A 5 mm feedback lead leaves a servo motor through a notch in the front wall of a plastic box, and this part seals it there. The notch is an arch, open at the bottom where the box meets a flat rubber gasket: its round top has a radius of 3.65 about the lead's centre, 4.2 above the gasket, and its sides spread by 3° toward the bottom. The wall is 1.8 mm thick. Behind it, 2.0 from the outer face, a metal flange on the lead closes the space. Expect hosing, oil and about 100 °C, and 50,000 motors a year.

The seal has to press on the jacket, the notch and the gasket at once, and only a moulded rubber plug follows that shape. Nitrile stands the oil.

The bore is 4.8 mm, so it stretches onto the 5 mm jacket. Round the arch the body is 0.3 mm larger than the notch, and closing the box squeezes it. The spreading sides help here: the box comes down over the bush like a wedge and does not scrape it out of place. The flat underside rests on the gasket.

The body is 2.0 mm long and fills the space from the wall's outer face to the flange. In front, a collar 1 mm thick overlaps the notch by 0.9 mm. The collar keeps the bush from slipping inward, and its tight fit on the jacket and in the notch keeps it from creeping outward, so it needs no glue.

The model, in build123d:

```python
"""Encoder bush."""

import math
from build123d import *

COVER_PAD_Y = 38.6
BOX_WALL = 1.8
LEAD_H, COLLAR_L, COLLAR_T = 4.2, 1, 0.9
BUSH_WALL, BUSH_SQUEEZE, BUSH_BITE, BUSH_GRIP = 1.15, 0.3, 0.2, BOX_WALL + 0.2
ENCODER_BOX = dict(w=23, l=19, front=108, seat=COVER_PAD_Y, screw_x=8.8, screw_ys=(10,), lead=5, rear_chamfer=3.5)


def tan(angle):
    return math.tan(math.radians(angle))


def arch(lead, more=0):
    """The outline of a cable bush, and of its notch in the box's front wall."""
    r = lead / 2 + BUSH_WALL + more
    with BuildSketch(Plane.XZ) as outline:
        Trapezoid(2 * r + 2 * LEAD_H * tan(3), LEAD_H, 87, align=(Align.CENTER, Align.MIN))
        with Locations((0, LEAD_H)):
            Circle(r)
        split(bisect_by=Plane.XZ, keep=Keep.BOTTOM)
    return outline.sketch


lead = ENCODER_BOX["lead"]

with BuildPart() as rubber:
    extrude(arch(lead, BUSH_SQUEEZE), amount=-BUSH_GRIP)
    extrude(arch(lead, COLLAR_T), amount=COLLAR_L)
    with BuildSketch(Plane.XZ):
        with Locations((0, LEAD_H)):
            Circle((lead - BUSH_BITE) / 2)
    extrude(amount=2 * BUSH_GRIP, both=True, mode=Mode.SUBTRACT)

result = rubber.part
```
